- The end face of a sprung rocker that stops 35 kg carriers; it also ends the rocker's upward swing.
- Datum: the rocker's pivot axis, rocker level; x toward the nose, z up, mm.
- The rocker is a channel of 2 mm steel ending at x 90: 59 wide, top at z 12, cheeks down to z −2, top edges bevelled 8 at 35°. Carriers also slide over those bevels from the side.
- Carriers strike at z 7.9 with 2,500 N, again and again.
- That blow turns the rocker up with 570 N against a fixed edge at x 96.8, z −9.05, which is 36 wide.
- Free space ahead: to x 107.
- Dry room, wiped clean. 1,000 a year.

Repeated blows would chip a coating, so the plate is bare 304, masked when the rocker is painted. It is 2 mm sheet, laser-cut and bent once, then welded to the rocker's end.

The upright part follows the channel's outline, bevels included, so nothing projects for a carrier to catch on from the side. It runs from z 12 down past the cheeks to a foot whose upper face is at z −9.05, where the fixed edge ends the swing. The foot reaches x 102, 5 mm past that edge.

The 570 N acts 5.8 mm from the middle of the upright. Over the 36 mm of contact that gives 570 × 5.8 / (36 × 2² / 6) = 138 MPa, below the 210 or so at which 304 yields.

CAD program (CadQuery, mm):

```python
"""Strike plate."""

from math import cos, radians, sin, tan
import cadquery as cq

BALL_TOP = 9.5
SHEET = 2
BEND_R = 2
OUTER_R = BEND_R + SHEET
FRAME_H = BALL_TOP - 1
WINDOW_L = 146
NOSE_FLANGE = 15
PIVOT = cq.Vector(-22, 0, -12.7)
TILT = 9
ROCKER_W = 59
ROCKER_TOP = 12
ROCKER_NOSE = 90
BEVEL_W, BEVEL = 8, 35
BEVEL_H = BEVEL_W * tan(radians(BEVEL))
FOOT = 12
NOSE_ARM = cq.Vector(WINDOW_L / 2 + SHEET, 0, FRAME_H - NOSE_FLANGE) - PIVOT
NOSE_FOOT_Z = NOSE_ARM.z * cos(radians(TILT)) - NOSE_ARM.x * sin(radians(TILT))


def symmetric(*points):
    """An outline from its +x half."""
    return [*points, *[(-x, y) for x, y in reversed(points)]]


def rocker_outline(depth):
    """The rocker seen from its nose, from its top downward."""
    points = symmetric((ROCKER_W / 2, -depth), (ROCKER_W / 2, -BEVEL_H), (ROCKER_W / 2 - BEVEL_W, 0))
    return cq.Sketch().polygon([*points, points[0]]).vertices("not <Y").fillet(OUTER_R)


face, foot = ROCKER_NOSE + SHEET, NOSE_FOOT_Z - SHEET
outline = (
    cq.Workplane("YZ", origin=(ROCKER_NOSE, 0, ROCKER_TOP))
    .placeSketch(rocker_outline(ROCKER_TOP - foot + SHEET))
    .extrude(FOOT)
)
plate = (
    cq.Workplane("XZ")
    .polyline([
        (ROCKER_NOSE, ROCKER_TOP),
        (ROCKER_NOSE, foot),
        (ROCKER_NOSE + FOOT, foot),
        (ROCKER_NOSE + FOOT, NOSE_FOOT_Z),
        (face, NOSE_FOOT_Z),
        (face, ROCKER_TOP),
    ])
    .close()
    .extrude(ROCKER_W, both=True)
    .edges("<X and <Z")
    .fillet(OUTER_R)
    .edges(cq.selectors.NearestToPointSelector((face, 0, NOSE_FOOT_Z)))
    .fillet(BEND_R)
    .intersect(outline)
)

result = plate
```
